Needed: a cover for the fuel tank on top of a drone's six-sided hub, against sun, rain and knocks. It lifts off for service. 100 a year, with little money for tooling.

Datum: the hub's axis and the top of its upper plate.

- The plate reaches 185 mm to its flats and 197 mm to its corners.
- Six arms leave at the corners, each 60 mm wide, with their tops 2 mm below the datum.
- The tank is 179 mm to its flats at the datum and 156 mm at 96 mm above. Its cap reaches 113 mm up in the middle.
- Four M4 threads face outward at radius 187 mm, 8 mm below the datum, at 30, 150, 210 and 330° from the first arm.
- In front a 68 mm wide tongue passes out at plate level, and a bracket stands 198 mm from the axis.
- At the rear an 88 mm wide tongue and hoses pass out, up to 30 mm above the datum.

At 100 a year a vacuum-forming plug is the tooling that pays. ASA stands sun and rain without paint.

Forming asks for draft and round edges. The skirt opens downward by 3°, and the facets above lean in by 23 mm over 96 mm. That also follows the tank, with about 8 mm between them. The upright edges and the dome's rim have radii of 10 mm or more, so the sheet thins less there. A low dome clears the cap by 9 mm and sheds water.

At the datum the outside is 189 mm to the flats, which leaves 9 mm to the front bracket. The wall is 1.8 mm.

The skirt goes 50 mm below the datum and hides the hub's edge. Notches 61 mm wide let it drop over the arms. The front notch is 70 mm wide, and the rear one 90 mm wide and 34 mm above the datum. Four 4.5 mm holes meet the threads.

CAD program (CadQuery, mm):

```python
"""Shell. The datum, the top of the hub's upper plate, lies at z = 584 (TOP_Z). The first arm points to +X, and the front to -Y."""

import math
import cadquery as cq

CLEAR = {3: 3.4, 4: 4.5, 5: 5.5, 6: 6.6}
ARMS, ARM_Z = 6, 560
HUB_GAP, PLATE_T = 44, 2
ROOF_Z = ARM_Z + HUB_GAP / 2
TOP_Z = ROOF_Z + PLATE_T
POST_OUT = 187
SHELL_SCREW_ANGLES, SHELL_SCREW_Z = (30, 150, 210, 330), 576  # white nylon screws hold the shell
SKIRT_Z, EAVE_Z, CROWN_Z = 534, 680, 708
SHELL_FLAT, SHELL_CORNER, SHELL_TAPER, SKIRT_DRAFT, SHELL_EDGE_R, SHELL_WALL = 189, 201, 23, 3, 10, 1.8
NOTCH_W, NOTCH_Z, FRONT_NOTCH_W, FRONT_NOTCH_Z = 61, ROOF_Z + 0.5, 70, 587
REAR_NOTCH_W, REAR_NOTCH_Z = 90, 618  # the fuel hoses leave the shell here


def polar(r, angle):
    return r * math.cos(math.radians(angle)), r * math.sin(math.radians(angle))


def hub_corners(flat, corner):
    """A hexagon with a flat at each corner, where an arm leaves."""
    half = (flat / math.cos(math.radians(30)) - corner) * math.tan(math.radians(60))
    r, turn = math.hypot(corner, half), math.degrees(math.atan2(half, corner))
    return [polar(r, 360 / ARMS * k + side * turn) for k in range(ARMS) for side in (-1, 1)]


def faceted(inset, bottom, edge_r):
    """The shell's outer form, less inset all round: a skirt, twelve leaning facets and a low dome."""
    def level(z):
        grow = (TOP_Z - z) * (math.tan(math.radians(SKIRT_DRAFT)) if z < TOP_Z else SHELL_TAPER / (EAVE_Z - TOP_Z)) - inset
        return [cq.Vector(x, y, z) for x, y in hub_corners(SHELL_FLAT + grow, SHELL_CORNER + grow)]

    eave, rise = (SHELL_FLAT + SHELL_CORNER) / 2 - SHELL_TAPER, CROWN_Z - EAVE_Z
    dome = (eave ** 2 + rise ** 2) / (2 * rise)
    levels = [level(z) for z in (bottom, TOP_Z, CROWN_Z + 5)]
    facets = [[low[k - 1], low[k], high[k], high[k - 1]] for low, high in zip(levels, levels[1:]) for k in range(2 * ARMS)]
    faces = [
        cq.Face.makeFromWires(cq.Wire.makePolygon(corners, close=True))
        for corners in facets + [levels[0], levels[-1]]
    ]
    ball = (
        cq.Workplane("XY")
        .sphere(dome - inset)
        .rotate((0, 0, 0), (1, 0, 0), 90)
        .translate((0, 0, CROWN_Z - dome))
    )
    return (
        cq.Workplane(obj=cq.Solid.makeSolid(cq.Shell.makeShell(faces)))
        .edges("not #Z")
        .fillet(edge_r + 4)
        .intersect(ball)
        .faces("%SPHERE")
        .edges()
        .fillet(edge_r)
    )


outer, inner = faceted(0, SKIRT_Z, SHELL_EDGE_R), faceted(SHELL_WALL, SKIRT_Z - 1, SHELL_EDGE_R - SHELL_WALL)

arm_notches = (
    cq.Workplane("XY", origin=(0, 0, SKIRT_Z))
    .polarArray(SHELL_CORNER, 0, 360, ARMS)
    .rect(20, NOTCH_W)
    .extrude(NOTCH_Z - SKIRT_Z)
)
front_notch = cq.Workplane("XY", origin=(0, -SHELL_FLAT - 10, SKIRT_Z)).box(
    FRONT_NOTCH_W, 20, FRONT_NOTCH_Z - SKIRT_Z, centered=(True, False, False)
)
rear_notch = cq.Workplane("XY", origin=(0, SHELL_FLAT - 15, SKIRT_Z)).box(
    REAR_NOTCH_W, 25, REAR_NOTCH_Z - SKIRT_Z, centered=(True, False, False)
)
part = outer.cut(inner).cut(arm_notches).cut(front_notch).cut(rear_notch)

screw_hole = cq.Workplane("YZ", origin=(POST_OUT - 2, 0, SHELL_SCREW_Z)).circle(CLEAR[4] / 2).extrude(8)
for angle in SHELL_SCREW_ANGLES:
    part = part.cut(screw_hole.rotate((0, 0, 0), (0, 0, 1), angle))

result = part
```
